Two small servo motors sit under a closed cover behind a welding robot's elbow, and their heat, about 60 W together, has to reach the casting in front. This part leads it from the motors' plate to an aluminium gear case, whose faces are 38 mm apart; it should cost no more than 5 K. Measured from the drive axis between the two faces, pulleys 52 across turn there, with belts that leave upward. Two M6 screws pass from plate to case at (±50, −38) and may clamp it. The gear case's lower edge runs through (±25, −66), (±56, −54) and (±76, 10), and nothing should stand out beyond it. 25 a year are needed.

5 K at 60 W allows 0.083 K/W. Over 38 mm, in 6061 at about 167 W/m K, that asks for 2,700 mm² of section. A pair of pillars round the screws would give only a fraction of it, so I fill the free room under the pulleys with a solid block.

Its outline stays about 2 to 3 mm inside the gear case's edge, and its flat top lies 29 below the axis, 3 mm under the pulleys. After the two screw holes, about 3,400 mm² remains: 0.038 / (167 × 0.0034) = 0.067 K/W, or 4 K. The joints add a little, so both ends get thermal paste.

The two M6 screws pass through plain 6.6 mm holes and press both faces together. The block is milled from solid. Its two end faces are what count: they must be flat, parallel and 38 apart, or the heat crosses an air gap.

CAD program (CadQuery, mm):

```python
"""Heat bridge."""

import cadquery as cq

CLEAR = {3: 3.4, 4: 4.5, 5: 5.5, 6: 6.6, 8: 9, 10: 11, 12: 13.5}
PILLAR_L = 38
BRIDGE_SCREWS = [(50, -38)]
BRIDGE_OUTLINE = [(24, -63), (53, -52), (61, -29)]  # leads the wrist motors' heat into the gear case and the casting, 0.07 K/W


def both_sides(points):
    """Points and their images across the second axis, in the order of an outline."""
    return [*points, *[(-u, v) for u, v in points[::-1] if u]]


bridge = (
    cq.Workplane("XY")
    .polyline(both_sides(BRIDGE_OUTLINE))
    .close()
    .extrude(PILLAR_L)
    .edges("|Z")
    .fillet(3)
    .faces(">Z")
    .workplane(origin=(0, 0, PILLAR_L))
    .pushPoints(both_sides(BRIDGE_SCREWS))
    .hole(CLEAR[6])
)

result = bridge
```
